A free-swinging pendulum turns on this shaft, of which 10 are made a year. Measured along it from midway between its two 6 x 19 x 6 bearings, their inner faces are at ±44 mm and each must be stopped from sliding inward; the pendulum's arm sits on the shaft from -59 outward, is locked by an M3 cross screw at -66 and ends at -86, and a magnet cap with a socket 3.6 mm deep starts at +51.4. A pupil may push the arm's outer end with 100 N at any angle of the pendulum.

The push decides the steel. At the near bearing it bends the shaft with 100 N × 39 mm = 3.9 N m. The weakest place is the tapped cross hole: the arm bears on the shaft's end at -77 with 150 N, 11 mm from the hole, and with the hole in line with the load only about 6.2 mm³ of section modulus is left, so 265 MPa. Soft stainless would yield there. 42CrMo4 bar at about 30 HRC yields near 700 MPa and can still be turned and tapped as sold.

It is 6 mm all along, ground to js5 so that the bearings press on by their inner rings. Two circlip grooves, 5.7 x 0.8 mm, lie just inside the bearings and stop them without a shoulder, so plain bar serves. The groove beside the near bearing sees about 207 MPa. Both ends are chamfered for assembly, and the far end stops at +55, at the bottom of the magnet cap's socket.

The part in build123d (millimetres):

```python
"""Pivot shaft. z runs along it from midway between the bearings, positive toward the magnet cap; places named _Y are measured along z. It is ground to 6 js5 for 626 bearings."""

from build123d import *

BEARING_Y = 44  # inner faces of the bearings
SHAFT_D, SHAFT_NEAR, SHAFT_FAR = 6, -77, 55
GROOVE_D = 5.7
GROOVE_W = 0.8
GROOVE_Y = BEARING_Y - 0.1 - GROOVE_W / 2
SHAFT_SCREW_Y = -66
END_CHAMFER = 0.5
UP = (Align.CENTER, Align.CENTER, Align.MIN)

with BuildPart() as shaft:
    with Locations((0, 0, SHAFT_NEAR)):
        Cylinder(SHAFT_D / 2, SHAFT_FAR - SHAFT_NEAR, align=UP)
    chamfer(shaft.edges().filter_by(GeomType.CIRCLE), END_CHAMFER)
    with BuildSketch(Plane.XZ):
        with Locations((GROOVE_D / 2, -GROOVE_Y), (GROOVE_D / 2, GROOVE_Y)):
            Rectangle(SHAFT_D, GROOVE_W, align=(Align.MIN, Align.CENTER))
    revolve(axis=Axis.Z, mode=Mode.SUBTRACT)
    with Locations((0, 0, SHAFT_SCREW_Y)):  # tapped M3
        Cylinder(1.5, 2 * SHAFT_D, rotation=(0, 90, 0), mode=Mode.SUBTRACT)

result = shaft.part
```
